The nose of a quadcopter has an upright wall on each side of its camera, which guards it and braces the top plate against the floor. The two walls should be the same piece.

Heights from the floor's upper face, x from the centre of the electronics stack toward the tail, mm:

- The top plate's underside is at 49. Both plates are 2.5 thick. The floor may be pierced; the top plate may be entered by 1.3 at most.
- Locate in both at x = -202 and -143, over a length of about 11.
- A spacer 8 across, threaded M4, joins the two walls at x = -219.5, height 8.
- The camera's side screws are at x = -199, height 28. A driver must reach them from outside.
- Standoffs at x = -183 leave 3.5 for the wall, counted from its inner face.
- Stay within x = -230 and -115.
- It takes the first knock in a nose-down landing. 2,000 a year.

A wall loaded mostly in its own plane can be thin. I take 2 mm carbon-epoxy sheet, which keeps clear of the standoffs, and rout it flat in one set-up.

Tabs locate it without brackets. The two lower ones are 11 mm long and 2.3 mm deep, so they end just inside the 2.5 mm floor. The two upper ones are 1.1 mm high and stay within the 1.3 mm allowed. A round relief of 2.2 mm at each tab root removes the corner the cutter would leave, so the shoulders seat fully and set the 49 mm height.

The chin runs forward to x = -226.5, ahead of the spacer, whose screw has a 4.2 mm hole. Three windows leave a braced frame. The front one is open round the camera's screw, so a driver passes straight through. The piece is flat, so it serves either side.

CAD program (FreeCAD, mm):

```python
"""Camera plate. Drawn flat: y is the height over the floor."""

import math

import FreeCAD as App
import Part
from FreeCAD import Vector

PLATE = 2.5
THIN = 2
ARM = 7
INSIDE = 40
BOTTOM_Z = PLATE  # heights here count from under a skid, as thick as the floor and below it
FLOOR_Z = BOTTOM_Z + PLATE
CLAMP_Z = FLOOR_Z + ARM
DECK_Z = CLAMP_Z + THIN
CEILING_Z = DECK_Z + INSIDE
CORNER = 1.6  # least inside radius of a routed outline, save for the reliefs at the tabs
M4_CLEAR = 4.2
BAY_HEIGHT = CEILING_Z - FLOOR_Z
CROSS_AT = (-219.5, 8)
CHEEK_OUTLINE = [(-131, 0, 0), (-134, 7.5), (-151.5, 15.5, 2), (-146, 29, 3), (-128.5, 33.5), (-121, BAY_HEIGHT, 1), (-211, BAY_HEIGHT, 1),
                 (-225.8, 21.5, 0.8), (-221.5, 15.8), (-226.5, 11.5, 6), (-226.5, 4, 6), (-221, 0, 4)]
CHEEK_WINDOWS = [
    [(-219.5, 21.5), (-206, 14.5), (-198, 19), (-186, 44), (-208.5, 44)],
    [(-168, 32), (-161, 45), (-144, 45), (-137.5, 41), (-140, 37.5)],
    [(-175.5, 5), (-166, 24), (-157.5, 26), (-162, 13), (-159, 8.8), (-149.5, 7.5), (-151.5, 3.5)],
]
TABS_X, TAB, RELIEF = (-202, -143), (11, 2.3), 2.2  # tabs into the floor
TOP_TAB = 1.1


def shape(corners, radius=CORNER):
    """A flat face with rounded corners."""
    points = [Vector(c[0], c[1], 0) for c in corners]
    bends = []  # start, middle and stop of each corner's rounding
    for i, corner in enumerate(corners):
        r = corner[2] if len(corner) > 2 else radius
        p = points[i]
        back = (points[i - 1] - p).normalize()
        ahead = (points[(i + 1) % len(points)] - p).normalize()
        half = back.getAngle(ahead) / 2
        start = p + back * (r / math.tan(half))
        middle = p + (back + ahead).normalize() * (r / math.sin(half) - r)
        stop = p + ahead * (r / math.tan(half))
        bends.append((r, start, middle, stop))
    edges = []
    for i, (r, start, middle, stop) in enumerate(bends):
        edges.append(Part.LineSegment(bends[i - 1][3], start).toShape())
        if r > 0:
            edges.append(Part.Arc(start, middle, stop).toShape())
    return Part.Face(Part.Wire(edges))


part = shape(CHEEK_OUTLINE).extrude(Vector(0, 0, THIN))

# Reliefs at the tabs' roots let the shoulders seat
reliefs = [Part.makeCylinder(RELIEF / 2, THIN + 2, Vector(x + side * (TAB[0] + RELIEF) / 2, y, -1))
           for x in TABS_X for side in (1, -1) for y in (0, BAY_HEIGHT)]
part = part.cut(reliefs)

tabs = [Part.makeBox(TAB[0], TAB[1], THIN, Vector(x - TAB[0] / 2, -TAB[1], 0)) for x in TABS_X]
tabs += [Part.makeBox(TAB[0], TOP_TAB, THIN, Vector(x - TAB[0] / 2, BAY_HEIGHT, 0)) for x in TABS_X]
part = part.multiFuse(tabs).removeSplitter()

openings = [shape(corners).extrude(Vector(0, 0, THIN + 2)).translated(Vector(0, 0, -1)) for corners in CHEEK_WINDOWS]
openings.append(Part.makeCylinder(M4_CLEAR / 2, THIN + 2, Vector(CROSS_AT[0], CROSS_AT[1], -1)))
part = part.cut(openings)

result = part
Part.show(result)
```
